Stepped planets in a robot's joint gearbox have a large and a small gear on one axis. This part is the large gear; the small one is made separately. Four planets share the load, and 72 wheels are needed a year.
- Meshes with a 44-tooth sun and a fixed 132-tooth ring, module 0.6, pressure angle 20°, at 26.4 mm centre distance. Available face width 7 mm.
- The small gear has 32 teeth of module 0.6. Its teeth run on into the wheel: for the first 3.2 mm their tips are ground to a journal, 19.83 mm across, then they are cut down to 18.9 mm, to the far face.
- The two must run true and never slip. The joint passes 11.7 N·m.
- All four planets must go in with their two gears in the same phase, and the fitter must be able to see it.
- Peak reaction at the fixed ring: 167 N·m. Greased, with shocks from footfalls.

The centre distance gives 44 teeth. Each ring mesh carries 167 / (4 × 0.0396) = 1.05 kN, which over 7 mm of face and with a form factor near 0.4 makes about 630 MPa at the tooth root. That calls for a hard case on a tough core: 16MnCr5, hobbed, case-hardened and ground in the bore.

The bore does two jobs. Its first 3.5 mm is a plain 19.8 mm seat, pressed on the journal, which centres the wheel. The rest is a broached spline that takes the small gear's own teeth and so carries the torque, at about 30 MPa on the flanks. As those teeth are all alike, every way of putting the two together gives the same planet; no fitter can get the phase wrong. A shallow 1.2 mm drilled mark on the far face then shows how to turn each planet in the gearbox.

CAD program (CadQuery, mm):

```python
"""Planet wheel, the large gear of a planet, for the gearbox of size "Small".
The small gear enters at the face z = 12; the far face is z = 19."""

from math import acos, cos, degrees, pi, radians, sin, tan
import cadquery as cq

MODULE = 0.6
WHEEL = 44
PINION = 32
BACKLASH = 0.04
PRESSURE_ANGLE = 20
WHEEL_Z = (12, 19)
SPLINE_Z = 15.5


def polar(r, angle):
    return r * cos(radians(angle)), r * sin(radians(angle))


def tooth(module, count, inner, backlash):
    """One flank of an involute tooth (of a gap, in a ring gear) as (radius, degrees from its middle), from the inside out."""
    r, pressure = module * count / 2, radians(PRESSURE_ANGLE)
    involute = lambda a: tan(a) - a
    half = (pi * module / 2 + (backlash if inner else -backlash)) / (2 * r) + involute(pressure)
    radii = (r - 0.9 * module, r, r + 1.05 * module) if inner else (r - 1.25 * module, r, r + module)
    return [(q, degrees(half - involute(acos(min(1, r * cos(pressure) / q))))) for q in radii]


def gear(module, count, inner=False, backlash=BACKLASH):
    """A gear with a tooth on +x, or the opening of a ring gear with a tooth on +x and fully rounded roots."""
    flank, step = tooth(module, count, inner, backlash), 360 / count
    profile = cq.Workplane("XY", origin=(0, 0, WHEEL_Z[0]))
    for k in range(count):
        middle = step * (k + 0.5 * inner)
        up = [polar(r, middle - a) for r, a in flank]
        down = [polar(r, middle + a) for r, a in flank[::-1]]
        profile = profile.lineTo(*up[0]) if k else profile.moveTo(*up[0])
        profile = profile.threePointArc(up[1], up[2])
        if inner:
            profile = profile.threePointArc(polar(module * (count / 2 + 1.33), middle), down[0])
        else:
            profile = profile.lineTo(*down[0])
        profile = profile.threePointArc(down[1], down[2])
    return profile.close().extrude(WHEEL_Z[1] - WHEEL_Z[0])


def planet_seat(module):
    """The ground diameter on which a planet wheel is pressed over its pinion's teeth."""
    return module * (PINION + 1)


def spline_bore(module):
    """The spline of a planet wheel. It takes the pinion's own teeth, cut down, so every way in gives the same planet.
    At the timing mark a gap of the wheel stands over a gap of the pinion; the four planets go in with their marks turned alike."""
    core = (
        cq.Workplane("XY", origin=(0, 0, WHEEL_Z[0]))
        .circle(module * PINION / 2)
        .extrude(WHEEL_Z[1] - WHEEL_Z[0])
    )
    return (
        gear(module, PINION, True, -BACKLASH / 2)
        .intersect(core)
        .rotate((0, 0, 0), (0, 0, 1), -180 / WHEEL)
    )


# A bore with a lead-in chamfer.
seat_r = planet_seat(MODULE) / 2
seat = (
    cq.Workplane("XZ")
    .polyline([
        (0, WHEEL_Z[0]),
        (seat_r + 0.5, WHEEL_Z[0]),
        (seat_r, WHEEL_Z[0] + 0.5),
        (seat_r, SPLINE_Z),
        (0, SPLINE_Z),
    ])
    .close()
    .revolve(360, (0, 0, 0), (0, 1, 0))
)

# timing mark
mark = (
    cq.Workplane("XY", origin=(0, 0, WHEEL_Z[1]))
    .pushPoints([polar(MODULE * (PINION + WHEEL - 2) / 4, -180 / WHEEL)])
    .circle(1.2 / 2)
    .extrude(-0.3)
)

result = gear(MODULE, WHEEL).cut(seat).cut(spline_bore(MODULE)).cut(mark)
```
